The sleeve is the hub of a joint motor's rotor: it joins the magnet ring to the first sun gear and turns on two ball bearings at up to 6,000 rpm, with 2.1 N m at peak. Counted backward from the sun's shoulder, the sun's stub spline, 18 teeth of module 0.6, reaches 3.8 mm in; a housing wall with a 16.1 mm hole stands from 0.1 to 1.3 mm; the magnet ring, 33 mm in bore, lies from 4.6 to 23.6 mm; the bearings, 19 mm outside, lie from 9.1 to 19.1 mm on a fixed 10 mm spigot that enters from behind; and an encoder ring of 26 mm bore lies from 24.1 to 26.6 mm. A 6 mm tube runs through the middle, and 5,000 are needed a year.

All seats must run true to each other, so one turned piece carries them all. I use 7075: it has about a third of steel's mass, which helps a rotor that must reverse quickly.

The bearings sit inside the magnet ring, and their common middle falls on the ring's middle at 14.1 mm. The magnets' side pull is thus shared evenly, and the rotor stays short. The bore is a press fit for the bearings and ends in a shoulder 1 mm high.

Outside, the magnet ring slides on from behind against a 1 mm lip and is bonded. A step down to 26 mm behind it seats the encoder ring.

In front a 15.6 mm nose passes the housing wall with 0.25 mm of air all round. It is broached to the sun's tooth form. At 5.4 mm radius, 2.1 N m is 389 N over 18 teeth, which aluminium bears easily.

The model, in build123d:

```python
"""Large rotor sleeve. The sun's shoulder, from which the brief counts backward, lies at z = -25; +z is forward."""

import math
from types import SimpleNamespace as Sizes
from build123d import *

def sin(angle):
    return math.sin(math.radians(angle))


def cos(angle):
    return math.cos(math.radians(angle))


def tan(angle):
    return math.tan(math.radians(angle))


def polar(r, angle):
    return r * cos(angle), r * sin(angle)


BEARING_FRONT = 5.5
PARTITION = 1.2
FLOAT = 0.15
WASHER_T = 0.3
BOARD_T = 1.2
BOARD_ROOM = 2.3
BACKLASH = 0.02
SEAT_PRESS = 0.012
STUB = 0.3


def drive_size(**given):
    """A drive's sizes, with the levels along its axis that follow from them."""
    s = Sizes(**given)
    s.stage = 1 + s.ring_teeth / s.sun_teeth
    s.orbit = s.module * (s.sun_teeth + s.planet_teeth) / 2
    s.nose_d = s.bearing_od + 4
    s.mount_r = (s.od + s.ring_od) / 4
    s.cover_r = s.od / 2 - 1.9
    s.disc_r = s.orbit + s.pin / 2 + 0.9
    s.sun_length = s.face + s.plate + 0.2
    s.bearing_back = BEARING_FRONT - s.bearing_width
    s.cap_back = s.bearing_back - s.step
    s.front = s.bearing_back - 3 * s.step
    s.carrier_back = s.bearing_back - 0.4 - s.disc
    s.plate_front = s.carrier_back - s.face - 2 * FLOAT - WASHER_T
    s.plate_back = s.plate_front - s.plate
    s.floor = s.plate_back - s.face - 2 * FLOAT - WASHER_T
    s.stack_front = s.floor - PARTITION - 0.8 - s.coil
    s.stack_back = s.stack_front - s.stack
    s.back = s.stack_back - s.coil - BOARD_ROOM - BOARD_T
    s.rotor_bearings = (s.stack_front + s.stack_back) / 2 + s.rotor_bearing[1]
    s.code_back = s.back + BOARD_T + s.code_gap
    s.board_d = s.stator - 3
    s.sun_bore = round(s.tube[0] + 0.44, 1)
    s.sun_root = s.module * (s.sun_teeth - 2.5)
    return s


ARM_DRIVE = dict(slots=18, poles=20, sun_teeth=18, planet_teeth=33, ring_teeth=84, bearing="crossed roller bearing", bearing_width=8, step=1, rotor_bearing=(19, 5), mount=3, case_dowel=3, dowel_out=4,
                 code_ring=(26, 34, 2.5), code_gap=1.8, rotor_sensor=17.5, output_sensor=8.8, plug_slot=18.4, plug_from=10.5, plug_r=19.5, phase_pin=(2, 3))
LARGE = drive_size(**ARM_DRIVE, name="Large", od=67, stator=60, stack=15, coil=4.5, gap_d=43, gap=0.6, rotor_bore=33, torque=0.75, peak=2.1, rpm=6000, grams=(172, 73),
                   module=0.6, face=6, ring_od=56, plate=3.8, disc=5.2, lug_r=21, pin=5, bush=(7, 5), pin_lengths=(11.5, 9.5), pin_sunk=5.6, tube=(6, 5.5),
                   hub=30, bearing_od=46, bearing_grams=(30, 22), mounts=(0, 60, 120, 180, 240, 300), tacks=(30, 210), bolt=4, bolt_r=10.5, dowel=(5, 10), board_screws=49.5, phase=polar(25.5, 50))


def section(corners):
    """The sketch that a turned piece is revolved from. Corners are (r, z); a third number chamfers one, or rounds it if negative."""
    runs = []
    for k, (r, z, *edge) in enumerate(corners):
        here = Vector(r, z)
        runs.append([here + (Vector(other[:2]) - here).normalized() * abs(edge[0]) for other in (corners[k - 1], corners[(k + 1) % len(corners)])] if edge else [here])
    edges = []
    for corner, run, following in zip(corners, runs, runs[1:] + runs[:1]):
        if len(run) > 1:
            edges.append(Edge.make_tangent_arc(run[0], Vector(corner[:2]) - run[0], run[1]) if corner[2] < 0 else Edge.make_line(*run))
        if (run[-1] - following[0]).length > 1e-6:
            edges.append(Edge.make_line(run[-1], following[0]))
    return Plane.XZ * Face(Wire(edges))


def tooth_outline(module, teeth, tip, root, thin):
    """Corners and mid-flank points of involute teeth, seven a tooth; tip and root in modules from the pitch circle."""
    pitch_r = module * teeth / 2
    base, radii = pitch_r * cos(20), (pitch_r - root * module, pitch_r, pitch_r + tip * module)

    def half(r):
        angle = math.acos(min(base / r, 1))
        return 90 / teeth + math.degrees(tan(20) - math.radians(20) - math.tan(angle) + angle - thin / 2 / pitch_r)

    return [[*(polar(r, at - half(r)) for r in radii), polar(radii[2], at), *(polar(r, at + half(r)) for r in radii[::-1])] for at in (360 * k / teeth for k in range(teeth))]


def gear(module, teeth, tip=1, root=1.25, thin=BACKLASH):
    """The sketch of a spur gear with a tooth on +x."""
    outline, edges = tooth_outline(module, teeth, tip, root, thin), []
    for tooth, following in zip(outline, outline[1:] + outline[:1]):
        edges += [Edge.make_three_point_arc(*tooth[:3]), Edge.make_line(tooth[2], tooth[4]), Edge.make_three_point_arc(*tooth[4:]), Edge.make_line(tooth[6], following[0])]
    return Face(Wire(edges))


def sun_spline(s):
    """The sun's own teeth, turned down to a shoulder, are the spline that drives it; retaining compound fills its play in the sleeve."""
    return dict(module=s.module, teeth=s.sun_teeth, tip=STUB + 0.05 / s.module, root=0.6, thin=BACKLASH - 0.08)


def rotor_nose(s):
    return s.module * (s.sun_teeth + 2) + 3.6


def rotor_profile(s):
    sleeve, seat, ring, nose = (s.rotor_bore - 0.03) / 2, (s.rotor_bearing[0] - SEAT_PRESS) / 2, (s.code_ring[0] - 0.03) / 2, rotor_nose(s) / 2
    front, wall, bore, shoulder = s.floor - PARTITION - 1.2, s.floor - PARTITION - 2.8, s.sun_root / 2, s.code_back + s.code_ring[2]
    step = [(ring, shoulder), (sleeve, shoulder, 0.3)] if ring < sleeve else []
    return [(seat, s.code_back, 0.3), (ring, s.code_back, 0.2), *step, (sleeve, s.stack_front + 2), (sleeve + 1, s.stack_front + 2), (sleeve + 1, front), (nose, front), (nose, s.floor + 0.1, 0.3),
            (bore, s.floor + 0.1), (bore, wall), (seat - 1, wall), (seat - 1, s.rotor_bearings), (seat, s.rotor_bearings)]


s = LARGE

with BuildPart() as sleeve:
    revolve(section(rotor_profile(s)), Axis.Z)
    extrude(Pos(Z=s.floor + 1) * gear(**sun_spline(s)), -PARTITION - 5, mode=Mode.SUBTRACT)

result = sleeve.part
```
